A mobile robot looks ahead with a small laser scanner, which must be held above the base plate and levelled when it is fitted. The origin is on the plate's top, below the scanner's back face; forward is -y.

- Scanner: 130 g, case 50 x 50 mm and 26 high, underside at z 20. In its back are two M3 threads at x ±18, z 34.
- Base plate: two M4 threads at x ±34, y -14.
- Adjustment: about 1 mm up and down, and 2 degrees of roll.
- The plate's screws must be reachable from above with the scanner in place.
- Dry indoor use with light vibration; 200 a year.

The scanner is fixed from behind and the plate from above, so an angle with one bend is enough. I laser cut it from 2 mm DC01. The foot points forward under the scanner, where there is 20 mm of free height.

The angle is 84 mm wide, which puts the foot's holes outside the 50 mm case, and a key reaches both screws from above. The upright stands 46 mm high against the scanner's back.

Its two holes are upright slots, 3.4 mm wide with 2 mm of travel. Moved together they set the height by 1 mm each way. Moved against each other they tilt the scanner by up to 2/36, about 3 degrees. The piece is small enough to be tumbled, which breaks its edges before powder coating.

The model, in FreeCAD:

```python
"""Scanner bracket. The origin lies under the scanner's back; the upright slots set its height and roll."""

import math

import FreeCAD as App
import Part
from FreeCAD import Vector

FLOOR_Z0 = 25
FLOOR_T = 5
FLOOR_Z = FLOOR_Z0 + FLOOR_T
SCANNER_Y = -260
SCANNER_SIZE = 50
SCANNER_BOLTS = [(s * 34, SCANNER_Y + 11) for s in (1, -1)]
SCANNER_SCREWS = [(s * 18, 64) for s in (1, -1)]
CLEAR = {3: 3.4, 4: 4.5, 5: 5.5, 6: 6.6, 8: 9}


def folded(y0, y1, z1, t, r, width):
    """An L of sheet t thick, bent to inside radius r, with its outer faces on z = 0 and y = y1."""
    x = -width / 2
    cy, cz = y1 - t - r, t + r

    def bend(radius):
        k = radius * math.sqrt(0.5)
        return Vector(x, cy + k, cz - k)

    a = Vector(x, y0, 0)
    b = Vector(x, cy, 0)
    c = Vector(x, y1, cz)
    d = Vector(x, y1, z1)
    e = Vector(x, y1 - t, z1)
    f = Vector(x, y1 - t, cz)
    g = Vector(x, cy, t)
    h = Vector(x, y0, t)
    section = Part.Wire([
        Part.LineSegment(a, b).toShape(),
        Part.Arc(b, bend(r + t), c).toShape(),
        Part.LineSegment(c, d).toShape(),
        Part.LineSegment(d, e).toShape(),
        Part.LineSegment(e, f).toShape(),
        Part.Arc(f, bend(r), g).toShape(),
        Part.LineSegment(g, h).toShape(),
        Part.LineSegment(h, a).toShape(),
    ])
    return Part.Face(section).extrude(Vector(width, 0, 0))


def slot(x, z, length, d):
    """An upright slot along y, length between its end centres."""
    r = d / 2
    low, high = z - length / 2, z + length / 2
    a = Vector(x + r, -5, high)
    b = Vector(x - r, -5, high)
    c = Vector(x - r, -5, low)
    e = Vector(x + r, -5, low)
    profile = Part.Wire([
        Part.Arc(a, Vector(x, -5, high + r), b).toShape(),
        Part.LineSegment(b, c).toShape(),
        Part.Arc(c, Vector(x, -5, low - r), e).toShape(),
        Part.LineSegment(e, a).toShape(),
    ])
    return Part.Face(profile).extrude(Vector(0, 10, 0))


bracket = folded(-24, 2, 46, 2, 2, 84)
cuts = [
    Part.makeCylinder(CLEAR[4] / 2, 4, Vector(x, y - SCANNER_Y - SCANNER_SIZE / 2, -1))
    for x, y in SCANNER_BOLTS
]
cuts += [slot(x, z - FLOOR_Z, 2, CLEAR[3]) for x, z in SCANNER_SCREWS]

result = bracket.cut(cuts)
Part.show(result)
```
